Please design the central fin block of a processor heat sink. It is soldered to a copper base and takes most of the processor's 103 W into an air stream of about 4.6 l/s, entering at up to 35 °C.

Measure from the processor's centre, on the base's top face, with x along the air flow. The base is 2.5 mm thick and runs from x = -37 to x = 50. Clamping springs occupy both sides from 37.5 mm off the centre line outwards. A flat roof lies 12.6 mm above the base's top, and the circuit board 9.6 mm below it. Ahead of the base the space is free down to the board as far as x = -60, and air entering there would otherwise slip under the base unused. The block must survive soldering and handling as one piece. Quantity: 200,000 a year.

With less than 13 mm of height, the surface has to come from many thin fins. I use 46 copper plates, 0.4 mm thick at 1.6 mm pitch. The block is 72.4 mm wide and stays clear of the springs.

Each plate runs from x = -59 to 50 and rises 11.8 mm, 0.8 mm short of the roof. Ahead of the base it steps down to 1 mm above the board, with 0.3 mm to the base's edge, so the low air passes fins too. Both faces of all plates give about 0.135 m². At an assumed 80 W/m²K, the full 103 W needs 103 / (80 x 0.135) = 9.5 K between metal and air.

The plates are stamped with flanges that set the 1.2 mm gaps. Long feet along the bottom give the solder its area. Three short flanges on top, each 6 mm long, hook the plates together into one block before soldering.

The part in FreeCAD (millimetres):

```python
"""Middle fins. The plates lie in x, y and are stacked along z.

x is the brief's. y points up, with the base's top face at y = 15.6 (FIN_FOOT).
The stack starts at z = 0, so the processor's centre is at z = 36.2.
"""

import FreeCAD as App
import Part
from FreeCAD import Vector

STANDOFF_H = 4
BOARD_T = 2
TOP = STANDOFF_H + BOARD_T
SOCKET_H = 3.5
CPU_H = 3.5
THERMAL_T = 0.1
BASE_Z, BASE_T, BASE_FRONT = TOP + SOCKET_H + CPU_H + THERMAL_T, 2.5, -37
FIN_T = 0.4
FIN_PITCH = 1.6
FINS = 46
FIN_FRONT = -59
FIN_REAR = 50
FIN_LOW = 7
FIN_TOP = 27.4
FIN_FOOT = BASE_Z + BASE_T
LOCKS, LOCK_L = (-29, 28.5, 46.5), 6  # the three rows where the fins hook into each other; between them their tops are open

# In front of the base a fin reaches down to the board, so that the air under the base passes fins too.
step = BASE_FRONT - 0.3
outline = [
    Vector(FIN_FRONT, FIN_LOW, 0),
    Vector(step, FIN_LOW, 0),
    Vector(step, FIN_FOOT, 0),
    Vector(FIN_REAR, FIN_FOOT, 0),
    Vector(FIN_REAR, FIN_TOP, 0),
    Vector(FIN_FRONT, FIN_TOP, 0),
]
feet = [(BASE_FRONT + 1, FIN_REAR, FIN_FOOT), (FIN_FRONT, step, FIN_LOW)]
roof = [(x - LOCK_L / 2, x + LOCK_L / 2, FIN_TOP - FIN_T) for x in LOCKS]

fin = Part.Face(Part.makePolygon(outline + outline[:1])).extrude(Vector(0, 0, FIN_T))
fins = [fin.translated(Vector(0, 0, k * FIN_PITCH)) for k in range(FINS)]

stack = (FINS - 1) * FIN_PITCH + FIN_T
flanges = [
    Part.makeBox(end - start, FIN_T, stack, Vector(start, y, 0))
    for start, end, y in feet + roof
]

result = flanges[0].multiFuse(flanges[1:] + fins).removeSplitter()
Part.show(result)
```
